- Joins two mitred hollow bars at a right angle, four to a frame; 800 a year.
- Datum: the frame's outer corner, x and y along its outer edges.
- Each bar is 30 wide and 20 high. Its cavity runs from 6 to 27 mm in from the outer edge and is 13 high, under a 3 mm top wall.
- One countersunk M3 x 10 screw comes down through each bar's top wall, at (32, 16.5) and (16.5, 32).
- The joint must pull up flush on top.
- Load: up to 7 N m of bending at a corner, when the frame is pulled by its handle with 90 N.
- Indoors, dry; hidden once fitted.

An L-shaped plate fills both cavities and holds the angle by its own outline. I cut it by laser from 12 mm aluminium, then drill and tap it.

Its legs are 20.5 mm wide in a 21 mm cavity, so 0.25 mm is left on each side to slide in. The 12 mm thickness leaves 1 mm in height. The screws draw the key up against both top walls, which brings the bars flush.

The legs reach 60 mm from the corner, about 45 mm past the mitre on the bar's middle line. The M3 holes are tapped right through, and a 10 mm screw gets 7 mm of thread. At a hole the section is 17.5 x 12 mm, so 7 N m gives about 17 MPa, far below the alloy's yield. Outer corners are rounded by 2 mm to enter the bars easily.

CAD program (CadQuery, mm):

```python
"""Corner key."""

import cadquery as cq

BAR_W = 30
BAR_OUT = 6
BAR_WALL = 3
CORNER_L, CORNER_T, CORNER_SCREW = 60, 12, (32, 16.5)

a, b = BAR_OUT + 0.25, BAR_W - BAR_WALL - 0.25
key = (
    cq.Workplane("XY")
    .polyline([(a, a), (CORNER_L, a), (CORNER_L, b), (b, b), (b, CORNER_L), (a, CORNER_L)])
    .close()
    .extrude(CORNER_T)
    .edges("|Z and (<X or >X or >Y)")
    .fillet(2)
    .faces(">Z")
    .workplane(origin=(0, 0, 0))
    .pushPoints([CORNER_SCREW, CORNER_SCREW[::-1]])
    .hole(2 * 1.5)
)

result = key
```
